The shell of a robotic mower floats on four mounts, so that bumps can be sensed. In each, this slider lets an acetal cup move in two directions at right angles. The chassis roof is z = 0; x is across, y fore and aft.

- The cup's square foot, 46 x 46 x 2.8 mm, lies on the roof. It must slide ±8 mm in x within the slider, and carry it along in y.
- Above the foot, the cup's neck is 23 mm across and passes through the slider.
- The slider moves ±8 mm in y in a PP-GF30 pocket that is 69 mm wide in x, 68 mm long in y and 5.2 mm high. The pocket's ends stop it. Its ceiling has a 58 mm hole in the middle.
- Side pushes reach 120 N, acting 27.5 mm above the roof. A person lifting the shell may pull 111 N upward through one mount.
- It is greased, but gets damp.
- It must never jam.
- 40,000 a year.

Two things could jam this part: tipping and swelling. Pushed 27.5 mm above the roof, the cup tips on its 46 mm foot and binds in the slider only above a friction of 23 / 27.5 = 0.84, which greased plastic doesn't approach; the slider itself is longer, 52 mm. Its 68 mm width leaves 1 mm of play in the pocket, so it can take up water and still run.

I mould it in PA6-GF30, which is stiff, and a different plastic from the acetal that slides in it.

The plate is 5 mm high. From below it has a recess of 62 x 46.4 mm, 3 mm deep: the foot gets its ±8 mm across and only 0.4 mm the other way. When the shell is lifted, the 2 mm roof left above is held only outside the hole in the pocket's ceiling, so it bends; its strength at 111 N is to be tested. The walls are about 3 mm. A slot of 40 x 24 mm lets the neck travel.

The gate lies in a notch 0.5 mm deep in one end face, so its stub can't touch the pocket's stop.

The model, in CadQuery:

```python
"""Shoe. Slides fore and aft in the retainer; the cup slides sideways under it. Both run in silicone grease."""

import math

import cadquery as cq

FINE_DRAFT = 0.6
CORNER_R = 1.5
FLOAT = 8
FOOT, FOOT_T, SHOE_T, SHOE_WALL = 46, 2.8, 5, 3  # pushed 27.5 above the roof, a foot this long would cock only at a friction of 0.84
SHOE_GATE = (5, 0.5)  # width and depth of the notch that sinks the gate's vestige
CUP_COLLAR = 23


def oblong(w, l, radius):
    return cq.Sketch().rect(w, l).vertices().fillet(radius)


travel = FOOT + 2 * FLOAT
shoe = (
    cq.Workplane("XY")
    .placeSketch(oblong(travel + 2 * SHOE_WALL, FOOT + 2 * SHOE_WALL, 3))
    .extrude(SHOE_T, taper=FINE_DRAFT)
    .faces(">Z")
    .edges()
    .fillet(CORNER_R)
)

spread = 2 * SHOE_T * math.tan(math.radians(FINE_DRAFT))
gate = (
    cq.Workplane("XY", origin=(0, FOOT / 2 + SHOE_WALL, 0))
    .rect(SHOE_GATE[0], 2 * SHOE_GATE[1])
    .workplane(offset=SHOE_T)
    .rect(SHOE_GATE[0] + spread, 2 * SHOE_GATE[1] + spread)
    .loft()
)
foot_pocket = cq.Workplane("XY").placeSketch(oblong(travel, FOOT + 0.4, 1)).extrude(FOOT_T + 0.2)
collar_slot = (
    cq.Workplane("XY")
    .placeSketch(oblong(CUP_COLLAR + 2 * FLOAT + 1, CUP_COLLAR + 1, 10))
    .extrude(SHOE_T)
)

result = shoe.cut(gate).cut(foot_pocket).cut(collar_slot)
```
